We need the upright that forms each long side of a mobile robot's frame: 400 a year, left and right. Measure y forward from the wheel axis and z from the floor.

- Floor plate: top at z 29, 4 thick; it can be slotted at y ±165.
- Front caster shelf: top at z 108, from y 205 forward.
- Lid underside at z 264; end plates close the frame at y ±274.
- Pivot boss: 32 spigot at y -120, z 75, four M6 screws on a 48 circle.
- Gearmotor: passes through at y 0, z 75. It is 60 across, has a plug reaching 40 rearward, and swings ±4° about the pivot.
- Leads: a 90 x 30 grommet at y -85, z 163, and a way out under the lid.
- Ground strap: one M4 at y 85, z 44.

The pivot pushes up with 1.9 kN, jolts included. Indoor use.

All the interfaces lie in one plane, so this is a flat laser-cut plate in S235, welded into the frame. The M6 threads set the 6 mm thickness, which gives them one diameter of engagement. Strength doesn't: where the lead window lies over the gearmotor opening, the 86 mm above the window alone would see 1,900 N x 80 mm over 6 x 86²/6 mm³, or 21 MPa.

The opening is 120 wide and reaches z 124. At full swing the gearmotor's top is at 113, and the plug passes through at assembly. Below z 108 the plate stops at y ±205, where the caster shelf begins. Two 30 mm tabs locate it in the floor plate and end 0.5 short of its underside. A 60 x 18 notch in the top edge lets leads out under the lid. There is also a 70 x 60 window near the front.

Every hole goes straight through, so one piece serves both sides. Threads are cut after welding, when the plate has stopped moving.

The model, in build123d:

```python
"""Side wall."""

import math
from functools import cache
from build123d import *

CLEARANCE = 25
TRAY_Z = 270
FLOOR_T = 4
WALL_T = 6
WING_Y = 205
FLOOR_TOP = CLEARANCE + FLOOR_T
NECK_Y = 274
TOP_PLATE_T = 6
FRAME_TOP = TRAY_Z - TOP_PLATE_T
TAB_L = 30
TAB_Y = 165
ARCH_W, ARCH_TOP = 120, 124
WALL_WINDOW = (70, 60)
WALL_WINDOW_AT = (150, 75)
LEAD_WINDOW, LEAD_WINDOW_AT = (90, 30), (-85, 163)
CASTER_SHELF_T = 8
STRAP_Y = 85
STRAP_SCREW_Z = 44
CASTER_H = 100
SHELF_TOP = CASTER_H + CASTER_SHELF_T
WHEEL_D = 150
AXLE_Z = WHEEL_D / 2
PIVOT_Y = -120
BOSS_PILOT = 32
BOSS_PCD = 48
SLOT_R = 15
CUT = Mode.SUBTRACT


def block(x, y, z, mode=Mode.ADD):
    """A box between two x, two y and two z."""
    with Locations((sum(x) / 2, sum(y) / 2, sum(z) / 2)):
        Box(abs(x[1] - x[0]), abs(y[1] - y[0]), abs(z[1] - z[0]), mode=mode)


def rounds(d, z, spots=((0, 0),), plane=Plane.XY, mode=Mode.ADD):
    """Round bosses between two heights over a plane."""
    with Locations(*[plane.location * Pos(u, v, sum(z) / 2) for u, v in spots]):
        Cylinder(d / 2, abs(z[1] - z[0]), mode=mode)


def holes(d, spots=((0, 0),), z=(-1000, 1000), plane=Plane.XY):
    rounds(d, z, spots, plane, CUT)


def pad(w, l, z, r=0, at=(0, 0), plane=Plane.XY, mode=Mode.ADD):
    """A rectangle with rounded corners, extruded between two heights over a plane."""
    with BuildSketch() as outline:
        with Locations(at):
            if r >= min(w, l) / 2:
                SlotOverall(max(w, l), min(w, l), rotation=90 * (l > w))
            else:
                RectangleRounded(w, l, r) if r else Rectangle(w, l)
    extrude(plane.offset(z[0]) * outline.sketch, amount=z[1] - z[0], mode=mode)


def circle_of(d, count, start=0, about=(0, 0)):
    turns = [math.radians(start + 360 * k / count) for k in range(count)]
    return [(about[0] + d / 2 * math.cos(a), about[1] + d / 2 * math.sin(a)) for a in turns]


def both(half):
    return (-half, half)


@cache
def make_side_wall():
    """Lies flat: x along the robot, y its height over the ground."""
    through = (-1, WALL_T + 1)
    with BuildPart() as wall:
        block(both(WING_Y), (FLOOR_TOP, SHELF_TOP), (0, WALL_T))
        block(both(NECK_Y), (SHELF_TOP, FRAME_TOP), (0, WALL_T))
        for x in both(TAB_Y):
            pad(TAB_L, FLOOR_T, (0, WALL_T), at=(x, FLOOR_TOP - FLOOR_T / 2 + 0.5))
        pad(ARCH_W, 2 * ARCH_TOP, through, 25, mode=CUT)  # the reducer swings in here
        pad(60, 36, through, 10, (0, FRAME_TOP), mode=CUT)  # leads to speaker and antennas
        pad(*WALL_WINDOW, through, 15, WALL_WINDOW_AT, mode=CUT)
        pad(*LEAD_WINDOW, through, SLOT_R, LEAD_WINDOW_AT, mode=CUT)  # leads to service panel and harness sockets
        holes(BOSS_PILOT + 0.2, [(PIVOT_Y, AXLE_Z)])
        holes(6, circle_of(BOSS_PCD, 4, 45, (PIVOT_Y, AXLE_Z)))
        holes(4, [(STRAP_Y, STRAP_SCREW_Z)])
    return wall.part


result = make_side_wall()
```
